Cover for the plate that joins an exoskeleton's hip drive to its pelvis arm. Heights are from the hip axis; depths from the plate's mid-plane, outward positive.

- Plate: 14 mm thick, 66 wide, top at 243 mm, with an M2.5 thread in the front and rear edge at 172.
- Drive's covers: end at 135 mm with an outline 83 wide and 50 deep, which this part should continue.
- Pelvis arm: lies against the plate's inner face, at −7 mm, from 157 mm upward.
- A cable leaves the arm's underside at −20 mm and runs down into the drive's covers, at the right hip through the plate near 145. As little of it as possible should show.
- It is slid on from above before the plate meets the arm.
- Knocks from door frames and crutches; sweat; no other load.
- 40 a year.

At 40 a year a thin, curved shell is a job for resin printing, then sanding and paint. The wall is 2 mm.

The foot starts 0.6 mm above the drive's covers with their outline, 83 × 50 mm, so the line runs on. Up to 152 mm the hood goes right round the plate. This collar hides the cable on its way into the drive's covers, and ends 5 mm below the arm; only in that slit can the cable be seen. Higher up the back is cut away to 6.6 mm from the mid-plane, which keeps it 0.4 mm off the arm.

It narrows to 76 mm at the top, 256 mm up, and its outer face falls from 25 to 16 mm, so a door frame glances off. Edges are rounded by 5 mm.

Two pads inside bear on the plate's edges at 172 mm. One M2.5 screw through each holds the hood, with its head sunk in the pad, 4 mm below the hood's surface. The foot is open, so it goes straight down over the plate. For that the pads stand 66.4 mm apart, 0.2 mm off the plate on each side: at just the plate's width, with no play, a slightly tight print or a coat of paint would make them scrape or jam. The pads are kept free of paint, and the screws draw the thin walls in.

The part in build123d (millimetres):

```python
"""Upright hood."""

import math
from build123d import *

CLEAR = {2.5: 2.9, 3: 3.4, 4: 4.5, 5: 5.5, 6: 6.6}
LAP_Z = 7
COVER_Z, COVER_WALL, COVER_EDGE = 25, 2, 4
UPPER_SEAM = 135
SEAM_GAP = 0.6
COVER_GRIP = 2
UPRIGHT_HALF = 33
PAD_PLAY = 0.2  # each pad stands so far off the plate's edge, until its screw draws it in; no paint here
HOOD_TOP, HOOD_COLLAR, HOOD_SCREW_Y = 256, 152, 172
ADD = Mode.ADD
CUT = Mode.SUBTRACT


def rounded(before, corner, after, r):
    """Start, middle and end of the arc that rounds a corner."""
    a, b = (before - corner).normalized(), (after - corner).normalized()
    half = math.radians(a.get_angle(b)) / 2
    if not r or half > 1.5707:
        return corner, corner, corner
    return corner + a * (r / math.tan(half)), corner + (a + b).normalized() * (r / math.sin(half) - r), corner + b * (r / math.tan(half))


def outline(corners):
    """A polygon; a corner's third number is its radius."""
    area = sum(a[0] * b[1] - b[0] * a[1] for a, b in zip(corners, corners[1:] + corners[:1]))
    corners = corners[:: 1 if area > 0 else -1]
    spots = [Vector(c[:2]) for c in corners]
    turns = [rounded(spots[k - 1], spots[k], spots[(k + 1) % len(spots)], sum(c[2:])) for k, c in enumerate(corners)]
    edges = []
    for (start, middle, end), after in zip(turns, turns[1:] + turns[:1]):
        if start != end:
            edges.append(Edge.make_three_point_arc(start, middle, end))
        if end != after[0]:
            edges.append(Edge.make_line(end, after[0]))
    return Sketch([Face(Wire(edges))])


def oblong(x0, x1, y0, y1, r=0):
    return outline([(x0, y0, r), (x1, y0, r), (x1, y1, r), (x0, y1, r)])


def both(half):
    """A symmetric outline from its half at +x."""
    return half + [(-c[0], *c[1:]) for c in reversed(half)]


def prism(sketch, z0, z1, mode=ADD, on=Plane.XY):
    extrude(on.offset(z0) * sketch, z1 - z0, dir=on.z_dir, mode=mode)


def round_body(profile):
    """A body of revolution about Z through (r, z) corners."""
    with BuildPart() as body:
        revolve(Plane.XZ * outline(profile), Axis.Z)
    return body.part


def turned(profile, mode=ADD, at=((0, 0),), on=Plane.XY):
    body = round_body(profile)
    add([on.location * Pos(x, y) * body for x, y in at], mode=mode)


def edge_plane(side):
    """Looks out of the edge at +X or -X; its own x is the piece's Y, and its y is side times Z."""
    return Plane((0, 0, 0), (0, 1, 0), (side, 0, 0))


def cover_holes(spots, x):
    """A cover's screw holes at (y, z), into the edges of a frame at +x and -x."""
    for side in (1, -1):
        turned([(0, x - 1), (CLEAR[2.5] / 2, x - 1), (CLEAR[2.5] / 2, x + COVER_GRIP), (2.6, x + COVER_GRIP), (2.6, x + 15), (0, x + 15)], CUT, [(y, side * z) for y, z in spots], edge_plane(side))


def hood_body(wall):
    y0, y1 = UPPER_SEAM + SEAM_GAP - wall, HOOD_TOP - wall
    with BuildPart() as body:
        prism(outline(both([(41.5 - wall, y0), (38 - wall, y1, 15 - wall)])), wall - COVER_Z, COVER_Z)
        with BuildSketch(Plane.YZ):  # the outer face falls away toward the top
            with BuildLine():
                ThreePointArc((y0 - 2, COVER_Z - wall - 0.1), (200, 22.5 - wall), (y1 + 2, 16 - wall))
                Polyline((y1 + 2, 16 - wall), (y1 + 2, 40), (y0 - 2, 40), (y0 - 2, COVER_Z - wall - 0.1))
            make_face()
        extrude(amount=50, both=True, mode=CUT)
        fillet([e for e in body.edges() if e.center().Y > y0 + 1 and e.bounding_box().size.Z < 20], COVER_EDGE - wall + (0.5 if wall else 1))
    return body.part


with BuildPart() as hood:
    add(hood_body(0))
    with BuildPart(mode=CUT):
        add(hood_body(COVER_WALL))
        for side in (1, -1):
            prism(oblong(side * (UPRIGHT_HALF + PAD_PLAY), side * 50, HOOD_SCREW_Y - 5, HOOD_SCREW_Y + 5), -5, 5, CUT)
    prism(oblong(-50, 50, HOOD_COLLAR, HOOD_TOP + 1), -COVER_Z - 1, 0.4 - LAP_Z, CUT)  # room for the pelvis arm
    cover_holes([(HOOD_SCREW_Y, 0)], UPRIGHT_HALF)

result = hood.part
```
